Please design the outer half of a folding arm joint for a spray drone. X runs out along the arm, Z up; the vertical 6 mm hinge pin stands at x 0, y 18.

- The inner half has a flat face at x 6, 52 mm across, and a fork 16.16 mm wide round the pin, with a 0.5 mm washer on each side.
- A locking nut slides over this part. Its bore is 52.2 mm up to x 12.9, then a 45° cone down to 46.2 mm, which pulls the part inward. Released, it slides out until its end is at x 81.
- A 40 mm arm tube enters from the outer end and stops at x 36. A 43 mm clamp ring, 12 mm wide, ends at x 95; M3 screws cross it level at x 89.
- A cable guide, 23 mm across and 8 mm long, sits just inside the face.

Locked, the joint carries 91 N m. Unlocked, the arm's weight puts 7.5 N m on the pin. It folds 137°. Build 400 a year, for wet outdoor use.

Most of this part is round, so it is turned from 6061-T6 bar, and the tongue is then milled. Locked load must bypass the pin. A 52 mm collar therefore bears on the inner half's face at x 6, and its 45° back takes the nut's cone. Behind it the body is 46 mm, so that the released nut slides past.

The tongue is 15 mm thick and leaves room for both washers in the fork. Its eye has a 6.05 mm running bore. The arm's weight presses it with 6 × 7,500 / (6 × 15²) = 33 MPa. Above and below the tongue the collar is cut back to x 16, so that the joint can fold.

The tube socket is 40.1 mm in bore and 59 mm deep. At its mouth a 43 mm neck, with a 2 mm slit 17 mm long underneath, lets the ring squeeze it. Level 3.4 mm holes pass the cross screws. Four shallow oval pockets go round the body, and the part is anodised with its fits masked.

CAD program (CadQuery, mm):

```python
"""Hinge tongue. The outer half of the arm hinge. Its collar is cut back beside the tongue, so that it can fold.
Unlocked, the arm's 7.5 N m bears on the eye with 33 MPa, and with 100 MPa on a 3 g bump."""

import cadquery as cq

CLEAR = {2: 2.4, 3: 3.4, 4: 4.5, 5: 5.5, 6: 6.6}  # ISO 273 medium clearance holes
PIN_OFF = 18
PIN_D = 6
KNUCKLE = 6
PIN_RUN = PIN_D + 0.05
SOCKET_R, NECK_R, LAND_R, WAY_R, SOCKET_BORE = 23, 21.5, 26, 11.5, 40.1
OUTER_SEAT = 36
OUTER_END = 95
COLLAR_END = 16
TONGUE_HALF = 7.5
GUIDE_LEN = 8
GUIDE_SUNK = 0.3
RING_W = 12
SLIT = 2
SLIT_PAST = 5
DIMPLE_W, DIMPLE_FLOOR = 10, 21.8
OUTER_DIMPLE = (49, 34)


def turn(outside, inside):
    """Revolves a wall between two lists of (radius, height), both rising."""
    points = [(h, r) for r, h in outside + inside[::-1]]
    return cq.Workplane("XY").polyline(points).close().revolve(360, (0, 0, 0), (1, 0, 0))


def socket_end(end, way, width=RING_W):
    """The outside of a socket's mouth, from the end inward: a neck for the clamp ring."""
    return [(NECK_R - 0.4, end), (NECK_R, end + 0.4 * way), (NECK_R, end + width * way), (SOCKET_R, end + width * way)]


BORE_R = SOCKET_BORE / 2
COLLAR_CONE = LAND_R - SOCKET_R
OUTER_HALF = ([(LAND_R, -KNUCKLE), (LAND_R, COLLAR_END - COLLAR_CONE), (SOCKET_R, COLLAR_END)] + socket_end(OUTER_END, -1)[::-1],
              [(WAY_R, -KNUCKLE), (WAY_R, KNUCKLE + GUIDE_SUNK + GUIDE_LEN), (WAY_R - 1, KNUCKLE + GUIDE_SUNK + GUIDE_LEN), (WAY_R - 1, 15.5), (19, 22), (19, OUTER_SEAT),
               (BORE_R, OUTER_SEAT), (BORE_R, OUTER_END - 0.4), (BORE_R + 0.4, OUTER_END)])
DIMPLE_ANGLES = (45, 135, 225, 315)


def socket_details(body, end, dimple, angles=DIMPLE_ANGLES, width=RING_W):
    """The slit under a socket's mouth, and the shallow oval pockets round its body."""
    slit = cq.Workplane("XY", origin=(end, 0, -SOCKET_R - 1)).slot2D(2 * (width + SLIT_PAST), SLIT).extrude(6)
    body = body.cut(slit)
    pocket = cq.Workplane("XY", origin=(dimple[0], 0, DIMPLE_FLOOR)).slot2D(dimple[1], DIMPLE_W).extrude(2)
    for angle in angles:
        body = body.cut(pocket.rotate((0, 0, 0), (1, 0, 0), angle))
    return body


STEP_Y = PIN_OFF - 4.6

tongue = turn(*OUTER_HALF)

eye = (
    cq.Workplane("XY", origin=(KNUCKLE, PIN_OFF, -30))
    .slot2D(4 * KNUCKLE + 0.04, 2 * KNUCKLE + 0.04)
    .extrude(60)
)
waste = cq.Workplane("XY", origin=(KNUCKLE - 10, 0, 0)).box(20, 60, 60).cut(eye)
tongue = tongue.cut(waste)

for s in (1, -1):
    cheek = (
        cq.Workplane("XY")
        .box(10 + KNUCKLE, 30, 30 - TONGUE_HALF)
        .translate(((KNUCKLE - 10) / 2, 15, s * (TONGUE_HALF + 30) / 2))
    )
    step = (
        cq.Workplane("YZ")
        .center(STEP_Y + 15, s * (TONGUE_HALF + 15))
        .rect(30, 30)
        .extrude(COLLAR_END)
        .edges("|X")
        .fillet(2.2)
    )
    tongue = tongue.cut(cheek).cut(step)

tongue = tongue.cut(cq.Workplane("XY", origin=(0, PIN_OFF, 0)).circle(PIN_RUN / 2).extrude(30, both=True))
tongue = socket_details(tongue, OUTER_END, OUTER_DIMPLE)
tongue = tongue.cut(
    cq.Workplane("XZ", origin=(OUTER_END - RING_W / 2, 0, 0)).circle(CLEAR[3] / 2).extrude(30, both=True)
)

result = tongue
```
